A thumb must find this button in the dark, perhaps through a glove, and push it sideways to free a camera unit from its base. The push should be about 8 N.

Set z = 0 on the outer face of the 2 mm steel arm that carries it. A plastic carrier stands on the arm. Its face peaks at z = 7.4 along the upright centre line and falls away to both sides at a radius of 46.4 mm. In its middle is a well, 15.7 mm across at the mouth, with its floor at z = 1.5 and a 5.8 mm hole through that floor. A 2.2 × 6.5 mm tapping screw comes through the arm from behind.

The arm swings 8.4° about an upright axis 39 mm behind z = 0. This moves the button 7.1 mm along a round-ended slot, 27 mm long and 20 mm high, in a wall whose outside is at z = 12 at mid travel and falls away to both sides at a radius of 170 mm. It mustn't stand out of the wall. Volume is 3,000 a year.

The slot settles the diameter: 27 − 7.1 = 19.9 mm is all that stays open to the thumb at both ends of the travel, so 19.4 mm keeps the whole button in reach, with 0.3 mm above and below.

The rim reaches z = 9.5, which at mid travel is 2.5 mm inside the wall's outer face and just behind the slot. At either end of the travel the swing tips one side of the rim 0.2 mm into the slot, still 1.8 mm inside the outer face and safe from knocks. A dish 2.9 mm deep gives the thumb an edge to push against, and a 10.4 mm dome in its middle, 0.9 mm high, tells it where it is.

At the back the rim seats on the carrier along its centre line, and a 0.6 mm lip enters the well. A post of about 4.3 mm passes the floor's hole and takes the screw over some 4 mm. It ends 0.2 mm short of the arm, so the screw draws the rim down on the carrier and not the post on the steel.

PC-ABS stands the screw's bite and repeated pushing. A polished cavity gives a smooth face that is easy to tell by touch.

The part in FreeCAD (millimetres):

```python
"""Lock button. A dish for the finger with a dome in its middle; a screw through the arm draws it onto the carrier, whose face peaks at SHUTTER_R. z = 0 is the arm's outer face, at ARM_R."""

import math
import FreeCAD as App
import Part
from FreeCAD import Vector

BUTTON_D, BUTTON_R, DISH_DEPTH, DOME_D, DOME_H = 19.4, 48.5, 2.9, 10.4, 0.9
SHUTTER_R = 46.4
ARM_R = 39

rim, dome, top, back = BUTTON_D / 2, DOME_D / 2, BUTTON_R - ARM_R, SHUTTER_R - ARM_R
floor = top - DISH_DEPTH

points = [(0, floor + DOME_H), (0, floor - 0.5), (0.85, floor - 0.5), (0.9, 0.2), (2.1, 0.2), (2.2, floor - 0.8), (dome + 0.4, floor - 1.3),
          (rim - 2, back - 0.6), (rim - 1.9, back), (rim, back), (rim - 0.05, top), (rim - 0.6, top)]
outline = Part.makePolygon([Vector(x, 0, z) for x, z in points])

# The dish sags 0.25 below the straight line from the rim to the dome
dish_start, dish_end = Vector(rim - 0.6, 0, top), Vector(dome, 0, floor)
along = (dish_end - dish_start).normalize()
dish_mid = (dish_start + dish_end) * 0.5 + Vector(-along.z, 0, along.x) * 0.25
dish_arc = Part.Arc(dish_start, dish_mid, dish_end).toShape()

# The dome is level at the axis
dome_r = (dome**2 + DOME_H**2) / (2 * DOME_H)
half = math.asin(dome / dome_r) / 2
dome_mid = Vector(dome_r * math.sin(half), 0, floor + DOME_H - dome_r * (1 - math.cos(half)))
dome_arc = Part.Arc(dish_end, dome_mid, Vector(0, 0, floor + DOME_H)).toShape()

profile = Part.Face(Part.Wire(outline.Edges + [dish_arc, dome_arc]))
button = profile.revolve(Vector(0, 0, 0), Vector(0, 0, 1), 360)

result = button
Part.show(result)
```
